This pinion drives a servo's output gear and is the most heavily loaded small gear in the train. It hangs below the wheel that turns it. z = 0 at that wheel's underside; mm.

- Wheel: aluminium, 3.0 thick, with a hole that can be broached to shape
- Output gear: hardened steel, 42 teeth, module 0.4, 20°, no shift, centre distance 11.19; teeth at z = −4.15 to −0.35
- Reduction 42:13
- Pin on the axis: 1.485. A bronze sleeve, 2.98 outside, runs on it and is bonded into this part; its flange, 4.2 × 0.3, ends level with the wheel's top at z = 3.0
- Next gear below: z = −4.25
- Torque: 0.48 N m at stall
- 30,000 a year, greased

The teeth carry 478 mN m/2.6 mm = 184 N on a 3.8 mm face, or 48 N/mm, against a hardened gear. A soft pinion would wear first, so this one is 42CrMo4, hobbed and then hardened.

Hardening moves the bore, and hard steel on a hard pin is a poor bearing. The bore is therefore 3.0 mm, large enough to grind afterwards and to take the bronze sleeve with 0.02 mm for the bond.

Thirteen teeth with a shift of +0.5 have no undercut, give the 11.19 mm centres, and lift the root to 4.6 mm. That leaves 0.8 mm of steel round the large bore.

Over 2.7 mm the 6.4 mm teeth are turned down to 5.4 mm and pressed into the wheel, where they act as the key. The last 0.3 mm of the wheel's thickness is left for the sleeve's flange. The full teeth reach to z = −4.2, past the whole face of the output gear.

CAD program (CadQuery, mm):

```python
"""Third pinion, drawn upside down: z = 0 is the spigot's end, 2.7 mm above the wheel's underside, and +z points down in the servo."""

from math import acos, cos, pi, radians, sin, tan
import cadquery as cq

BOTTOM_Z = 0.3  # the servo stands on the heads of its case screws
SHELL_Z = BOTTOM_Z + 5.0
DECK_Z = SHELL_Z + 12.8
SEAM_Z = DECK_Z + 6.5


class Gear:
    def __init__(self, module, teeth, shift=0, backlash=0.015, pressure_angle=20):
        self.module = module
        self.teeth = teeth
        self.shift = shift
        self.backlash = backlash
        self.pressure_angle = pressure_angle

    @property
    def pitch_d(self):
        return self.module * self.teeth

    @property
    def tip_d(self):
        return self.pitch_d + 2 * self.module * (1 + self.shift)

    @property
    def root_d(self):
        return self.pitch_d - 2 * self.module * (1.25 - self.shift)


PINION_3 = Gear(0.4, 13, 0.5)


def involute(angle):
    return tan(angle) - angle


END_FLOAT = 0.05
GEAR_CHAMFER = 0.1
SLEEVE_SEAT_D = 3.0
SLEEVE_FLANGE_T = 0.3
DECK_BUSH_H = 2.15
SPIGOT_3_D = 5.4
WHEEL_1_T, WHEEL_2_T, WHEEL_3_T, OUTPUT_T = 0.8, 1.2, 3.0, 3.8
WHEEL_1_HUB_H = 0.2
STEP = 0.35
FLOOR_Z = SEAM_Z - 2.0
MOTOR_TOP_Z = FLOOR_Z - 2.0  # underside of the deck's motor pad; the centre pin and its bush are pressed flush with it
GEAR_1_Z = MOTOR_TOP_Z + DECK_BUSH_H + END_FLOAT
SEAT_1, SEAT_3 = WHEEL_1_HUB_H + WHEEL_1_T, WHEEL_3_T - SLEEVE_FLANGE_T
WHEEL_2_Z = GEAR_1_Z + SEAT_1 + STEP
PINION_3_Z = WHEEL_2_Z + WHEEL_2_T + STEP
OUTPUT_WHEEL_Z = PINION_3_Z + END_FLOAT
WHEEL_3_Z = OUTPUT_WHEEL_Z + OUTPUT_T + STEP
PINION_3_H = WHEEL_3_Z + SEAT_3 - PINION_3_Z


def polar(radius, angle):
    return radius * cos(angle), radius * sin(angle)


def turned(*profile):
    """A solid of revolution about Z from (diameter, z) corners."""
    return cq.Workplane("XZ").polyline([(d / 2, z) for d, z in profile]).close().revolve()


def teeth_cutter(gear, z0, z1):
    """All gaps of an involute gear that has a tooth on +X; their roots are round."""
    alpha = radians(gear.pressure_angle)
    base, root, outer = gear.pitch_d / 2 * cos(alpha), gear.root_d / 2, gear.tip_d / 2 + 0.02
    tooth = (gear.module * (pi / 2 + 2 * gear.shift * tan(alpha)) - gear.backlash) / gear.pitch_d

    def flank(radius, side):
        half_gap = pi / gear.teeth - tooth - involute(alpha) + involute(acos(min(base / radius, 1)))
        return polar(radius, side * half_gap)

    foot = root + gear.module / 4  # below the base circle, where the flanks run radially
    radii = [base + (outer - base) * share for share in (0, 0.15, 0.4, 0.7, 1)]
    gap = (
        cq.Workplane("XY", origin=(0, 0, z0))
        .moveTo(*flank(foot, 1))
        .lineTo(*flank(base, 1))
        .spline([flank(r, 1) for r in radii[1:]], includeCurrent=True)
        .lineTo(outer + gear.module, 0)
        .lineTo(*flank(outer, -1))
        .spline([flank(r, -1) for r in radii[-2::-1]], includeCurrent=True)
        .lineTo(*flank(foot, -1))
        .threePointArc((root, 0), flank(foot, 1))
        .close()
        .extrude(z1 - z0)
        .val()
    )
    return (
        cq.Workplane("XY")
        .polarArray(0, 180 / gear.teeth, 360, gear.teeth)
        .eachpoint(lambda loc: gap.moved(loc))
    )


def pinion_profile(gear, height, spigot_d, seat):
    """The outside of a pinion's blank, with the spigot for its wheel at z = 0."""
    c, tip = GEAR_CHAMFER, gear.tip_d
    return [(spigot_d - 4 * c, 0), (spigot_d, 2 * c), (spigot_d, seat), (tip, seat), (tip, height - c), (tip - 2 * c, height)]


def chamfered_bore(d, height):
    """The corners of a through bore, from the top down."""
    c = GEAR_CHAMFER
    return [(d + 2 * c, height), (d, height - c), (d, c), (d + 2 * c, 0)]


gear = PINION_3
height = PINION_3_H
spigot_d = SPIGOT_3_D
seat = SEAT_3
bore_d = SLEEVE_SEAT_D

result = turned(
    *pinion_profile(gear, height, spigot_d, seat), *chamfered_bore(bore_d, height)
).cut(teeth_cutter(gear, 0, height))
```
